This rail closes the top of one side of a stand, and an upper frame is bolted down onto it. It runs 426 mm between two end caps and rests on two posts, each 30 × 25 mm, whose centres are 10.5 and 415.5 mm from its front end. Two M8 bolts pass vertically through it, each inside a welded sleeve of 12 mm outside diameter, 158 and 378 mm from the front end and 2.5 mm outboard of the rail's middle. Its worst load is 370 N, half the machine's weight. Wet-process room; two per stand, 400 a year.

The posts set the width at 30 mm, and a 25 mm height is enough, so I use 304 tube of 30 × 25 × 2 mm, sawn to length and TIG-welded.

The sleeves need 12.2 mm holes through the top and bottom walls, which cut the section modulus from about 1,440 to 920 mm³, rounded corners included. With all 370 N at mid-span, 370 × 405 / 4 = 37,500 N mm gives 41 MPa even on that drilled section. The wall can stay at 2 mm. The bolts would flatten a bare tube of this wall, so their clamping force goes through the sleeves.

The holes sit 2.5 mm off the middle, where the bolts are. Caps and welds seal the tube, so a 3 mm vent is drilled through the outer wall, halfway along.

The model, in FreeCAD:

```python
"""Stand top rail, drawn along z from its front end; +x points outboard and y is vertical."""

import FreeCAD as App
import Part
from FreeCAD import Vector

HALF_W, DEPTH = 190, 430
STAND_W, STAND_H = 30, 25  # tube of the stand
TUBE, TUBE_R = 25, 3  # square tube of the head frame; corner radius of both tubes
TUBE_WALL, CAP_T = 2, 2
VENT_D = 3  # lets the air out of a tube that is welded shut
STAND_X = HALF_W - STAND_W / 2
FRAME_BOLT_Y = (160, 380)
CRUSH_D = 12
CRUSH_HOLE = CRUSH_D + 0.2
POST_X = HALF_W - TUBE / 2
X, Y = Vector(1, 0, 0), Vector(0, 1, 0)


def rounded_bar(width, height, length, radius):
    """Bar along z from 0, centred on the axis, with rounded long edges."""
    bar = Part.makeBox(width, height, length, Vector(-width / 2, -height / 2, 0))
    return bar.makeFillet(radius, [e for e in bar.Edges if e.BoundBox.ZLength > length / 2])


def drill(shape, d, depth, along, *mouths):
    return shape.cut([Part.makeCylinder(d / 2, depth, m, along) for m in mouths])


def frame_tube(width, height, length):
    """Sawn tube along z from 0, with a vent in the wall at +x."""
    outer = rounded_bar(width, height, length, TUBE_R)
    inner = rounded_bar(width - 2 * TUBE_WALL, height - 2 * TUBE_WALL, length, TUBE_R - TUBE_WALL)
    return drill(outer.cut(inner), VENT_D, TUBE_WALL, -X, Vector(width / 2, 0, length / 2))


tube = frame_tube(STAND_W, STAND_H, DEPTH - 2 * CAP_T)
rail = drill(tube, CRUSH_HOLE, STAND_H, -Y, *[Vector(POST_X - STAND_X, STAND_H / 2, y - CAP_T) for y in FRAME_BOLT_Y])

result = rail
Part.show(result)
```
